This is the port half of the hollow rudder blade of a 14-knot survey boat; a mirrored half meets it on the centre plane. At 35 degrees of helm the blade must give at least 5 kN of side force, while the water may twist it with no more than 250 N m about the stock. Measured down the stock from the hull's bottom, the blade may use the room from 5 to 650 mm, but round the stock the flange of its lower bush, 62 mm across, reaches down to 7. The stock inside is a 50 mm bar, flattened sideways from 50 mm at 30 down to 18 mm at 614. Three steel ribs on it are fitted to the skins and glued to them, and the closed blade is filled with poured foam. Sea water, and ten a year.

At 14 knots the water's head is 26.6 kPa, and a blade at full helm makes about 1.2 times that over its area. I take a span of 612, from 8 to 620 below the hull, with a chord of 295 at the root and 240 at the tip: 0.164 m² and 5.2 kN. The root passes 1 below the bush's flange.

The leading edge lies 85 ahead of the stock at the root and 40 at the tip. With the force at 40 % of the mean chord, it acts 44.5 behind the axis and twists with 231 N m.

The section is 72 thick at the root, to clear the 50 stock inside two skins, and 46 at the tip, where the stock is flat. The skin is vacuum-formed in 4 mm ASA. Cut on the centre plane, the half opens to one side without undercuts and comes off a simple plug. Alone, 4 mm between the ribs would be too weak for 32 kPa; the foam carries it. The edge stops 0.08 short of the centre plane, for the glue.

CAD program (build123d, mm):

```python
"""Port rudder skin."""

import math
from build123d import *

BUTT = 0.16
RUDDER_FOIL = ((-620, -40, 240, 46, 15, 4.5), (-8, -85, 295, 72, 24, 4.5))  # z, leading edge, chord, thickness, nose and tail radius
RUDDER_SKIN = 4


def root(error, low, high):
    """Where error changes its sign between low and high."""
    rising = error(high) > error(low)
    for _ in range(40):
        middle = (low + high) / 2
        low, high = (low, middle) if (error(middle) > 0) == rising else (middle, high)
    return (low + high) / 2


def port(point):
    return Vector(point.X, -point.Y, point.Z)


def block(x0, x1, y0, y1, z0, z1):
    return Solid.make_box(abs(x1 - x0), abs(y1 - y0), abs(z1 - z0), Plane((min(x0, x1), min(y0, y1), min(z0, z1))))


def foil_flank(chord, thickness, nose, tail):
    """Centre and radius of the arc that forms the starboard flank of a foil, between its round nose and tail."""

    def centre(radius):
        span = chord - tail - nose
        along = ((radius - nose) ** 2 - (radius - tail) ** 2 + span**2) / (2 * span)
        return Vector(nose + along, -math.sqrt((radius - nose) ** 2 - along**2))

    radius = root(lambda r: r + centre(r).Y - thickness / 2, chord * 0.7, chord * 10)
    return centre(radius), radius


def foil(chord, thickness, nose, tail, grow=0):
    """A foil section with its leading edge at the origin, grown all round by grow."""
    centre, radius = foil_flank(chord, thickness, nose, tail)
    fore, aft = (centre + (Vector(x, 0) - centre).normalized() * (radius + grow) for x in (nose, chord - tail))
    crest = centre + ((fore + aft) / 2 - centre).normalized() * (radius + grow)
    arcs = [(fore, (-grow, 0), port(fore)), (port(fore), port(crest), port(aft)), (port(aft), (chord + grow, 0), aft), (aft, crest, fore)]
    return Face(Wire([Edge.make_three_point_arc(*arc) for arc in arcs]))


def between(low, high, z):
    """The row at height z between two rows that start with their heights."""
    share = (z - low[0]) / (high[0] - low[0])
    return [a + (b - a) * share for a, b in zip(low[1:], high[1:])]


def foil_at(rows, z, grow=0):
    edge, *section = between(*rows, z)
    return Pos(edge, 0) * foil(*section, grow)


def foil_body(rows, z0, z1, grow=0):
    return Solid.make_loft([(Pos(0, 0, z) * foil_at(rows, z, grow)).outer_wire() for z in (z0, z1)], ruled=True)


RUDDER_TIP, RUDDER_ROOT = RUDDER_FOIL[0][0], RUDDER_FOIL[1][0]
side = -1

with BuildPart() as skin:
    add(foil_body(RUDDER_FOIL, RUDDER_TIP + BUTT / 2, RUDDER_ROOT))
    add(foil_body(RUDDER_FOIL, RUDDER_TIP - 2, RUDDER_ROOT + 2, -RUDDER_SKIN), mode=Mode.SUBTRACT)
    add(block(-200, 400, side * BUTT / 2, side * 100, -700, 0), mode=Mode.INTERSECT)

result = skin.part
```
